Hold a bought aerator insert in the end of a faucet's spout so that a user can unscrew and clean it. Depths are measured into the spout from its outlet face.

- Spout: M24 x 1 female thread from 1.6 to 4.7 mm, a clearance groove, and a flat seat at 7 mm.
- Insert: 19.9 mm across and 11 mm long, with an 18 mm front face that stands a further 2 mm forward.
- Washer: 21.2 mm outside, 16 mm inside, 2.5 mm thick, between insert and seat. It should be squeezed by about a fifth, and it settles with age.
- Tool: 22 mm open spanner.
- Insert and washer must not drop out while it is being screwed in.
- Water to 70 °C; visible, bright chrome. 30,000 a year.

The washer must be what stops the housing. With the insert's top at 5 mm depth, the 2.5 mm washer reaches 7.5 against a seat at 7, a squeeze of 0.5 mm or 20%. The housing's thread starts 0.5 mm below the spout's, so there is that much left to turn when the washer has settled.

It is turned from CW617N brass tube, which saves boring out a solid bar, and chromed with the thread masked.

A lip 1 mm thick with an 18.3 mm hole carries the insert and lets its face through. The bore behind is 20.1 mm. At the inner end a recess 20.8 mm across grips the 21.2 mm washer, which keeps both in place during fitting.

The body stands 7 mm out of the spout. Two flats 22 mm across and 3.5 mm high take the spanner. They leave 0.95 mm of wall beside the bore, so the spanner should be used gently.

CAD program (FreeCAD, mm):

```python
"""Aerator housing."""

import FreeCAD as App
import Part
from FreeCAD import Vector

LEAD_IN = 0.3
AERATOR_D = 24
AERATOR_OUT = 7
AERATOR_AF = 22
FLATS_H = 3.5
AERATOR_IN, THREAD_CHAMFER, AERATOR_BORE = 5.5, 0.6, 20.1
AERATOR_LIP, LIP_D, WASHER_SEAT_D = 1, 18.3, 20.8
INSERT_TOP = 5


def turned(*points):
    """A solid of revolution about z, from an outline of (diameter, z) points."""
    outline = [Vector(d / 2, 0, z) for d, z in points]
    face = Part.Face(Part.makePolygon(outline + outline[:1]))
    return face.revolve(Vector(0, 0, 0), Vector(0, 0, 1), 360)


lip = AERATOR_LIP - AERATOR_OUT
housing = turned(
    (LIP_D, -AERATOR_OUT),
    (AERATOR_D - 2 * LEAD_IN, -AERATOR_OUT),
    (AERATOR_D, LEAD_IN - AERATOR_OUT),
    (AERATOR_D, AERATOR_IN - THREAD_CHAMFER),
    (AERATOR_D - 2 * THREAD_CHAMFER, AERATOR_IN),
    (WASHER_SEAT_D, AERATOR_IN),
    (WASHER_SEAT_D, INSERT_TOP),
    (AERATOR_BORE, INSERT_TOP),
    (AERATOR_BORE, lip),
    (LIP_D, lip),
)
flats = [
    Part.makeBox(AERATOR_D, AERATOR_D, FLATS_H, Vector(x, -AERATOR_D / 2, -AERATOR_OUT))
    for x in (-AERATOR_AF / 2 - AERATOR_D, AERATOR_AF / 2)
]

result = housing.cut(flats)
Part.show(result)
```
